- One of four posts that hang a battery board under a drone's centre plate, 100 mm from face to face.
- Above: a 3 mm plate with a 2.7 mm hole, and an M2.5 x 8 screw from the top.
- Below: a 2 mm board with a 2.7 mm hole, and an M2.5 x 6 screw from underneath.
- The battery loads the four posts with 25 N, downward or sideways.
- Packs up to 75 mm wide slide in between posts at 91 mm centres.
- Low mass; outdoor use.
- 1,200 a year.

Hanging weight is nothing for a post: 6 N each. A sideways jolt decides the thickness. With both ends held, 6.25 N over 100 mm bends each post with 6.25 x 50 = 312 N mm. A 4.2 mm waist has a modulus of 7.3 mm³, so the stress is 43 MPa, and the board moves about 0.5 mm. In 7075-T6 that is ample.

The ends are 6 mm across for 6 mm of length, to give the screws a seat and a wall round the M2.5 thread. Cones lead down to the waist, which saves mass over the long middle. Between the feet, 85 mm stays free for the pack.

Threads are 7.5 mm deep at both ends. The upper screw enters 5 mm and the lower 4 mm, so neither reaches the bottom.

The post is turned from bar. Both ends are faced and tapped first, then the slender waist is turned with the tailstock holding it. It is anodised black.

CAD program (CadQuery, mm):

```python
"""Battery post."""

import cadquery as cq

THREAD = 2.5
PIN_TAPPED = 7.5
POST_L, POST_D, POST_FOOT_D, POST_FOOT_L = 100, 4.2, 6, 6

step = (POST_FOOT_D - POST_D) / 2
post = (
    cq.Workplane("XZ")
    .polyline([
        (0, 0), (POST_FOOT_D / 2, 0), (POST_FOOT_D / 2, POST_FOOT_L), (POST_D / 2, POST_FOOT_L + step),
        (POST_D / 2, POST_L - POST_FOOT_L - step), (POST_FOOT_D / 2, POST_L - POST_FOOT_L),
        (POST_FOOT_D / 2, POST_L), (0, POST_L),
    ])
    .close()
    .revolve(360, (0, 0, 0), (0, 1, 0))
    .faces(">Z").workplane().hole(THREAD, PIN_TAPPED)
    .faces("<Z").workplane().hole(THREAD, PIN_TAPPED)
)

result = post
```
